A dough roller's steel journal turns in a thin side plate at each end. This part is the bearing between them, and it also keeps dough from getting past the roller's end.

Datum: the plate's inner face.

- Plate: 1.2 mm thick, with a 20 mm hole. A notch in the hole, 2.3 mm wide, reaches 11.8 mm from the centre.
- Journal: 16.95 mm in diameter.
- Roller: 30 mm in diameter, its end 2.0 mm inside the datum. The roller's surface must stay free for dough and a scraper.
- Outside the plate, a gear turns 2.6 mm from the datum.
- Radial load: up to 350 N in use, from dough, crank and gear teeth; 700 N in a shove on the crank. Slow hand cranking.
- The bearing must not turn in the plate.
- Grease outside, flour inside; no regular oiling.
- 100,000 a year, the same piece at both ends.

A bearing that runs without regular oiling beside food suggests acetal, injection moulded in one piece with its seal.

The barrel is 19.9 mm across and reaches 2.2 mm from the datum, through the plate and 0.4 mm short of the gear. A 2 mm wide key on it lies in the plate's notch and stops it turning. The 17.1 mm bore gives the journal 0.15 mm of play.

On the inside, a flange 1.8 mm thick fills the 2 mm room at the roller's end, leaving 0.2 mm. It is 29.2 mm across, 0.4 mm inside the roller's surface all round, which leaves that surface free.

Flange and barrel together give a 4 mm bearing length: 350 / (17 × 4) = 5.1 MPa on the journal in use. The plate's edge presses harder, 350 / (19.9 × 1.2) = 14.7 MPa, or 29 MPa in a shove, still below acetal's yield of about 60 MPa. A 0.5 mm chamfer leads the barrel into its hole.

CAD program (CadQuery, mm):

```python
"""Plate bush. Its flange is shut in between roller and plate, and its key lies in a notch of the plate."""

import cadquery as cq

ROLLER_D = 30
NECK_D = 17
BUSH_D, BUSH_L, BUSH_PLAY, BUSH_KEY_W, BUSH_KEY_R = 20, 2.2, 0.1, 2, 11.5
CHEEK_R = ROLLER_D / 2 - 0.4
CHEEK_T = 1.8

barrel = (BUSH_D - BUSH_PLAY) / 2
key = cq.Workplane("XY").box(BUSH_KEY_R, BUSH_KEY_W, BUSH_L, centered=(False, True, False))
bush = (
    cq.Workplane("XY")
    .circle(barrel)
    .extrude(BUSH_L)
    .union(key)
    .union(cq.Workplane("XY").circle(CHEEK_R).extrude(-CHEEK_T))
    .faces(">Z")
    .edges()
    .chamfer(0.5)
    .faces(">Z")
    .workplane(origin=(0, 0, 0))
    .hole(NECK_D + BUSH_PLAY)
)

result = bush
```
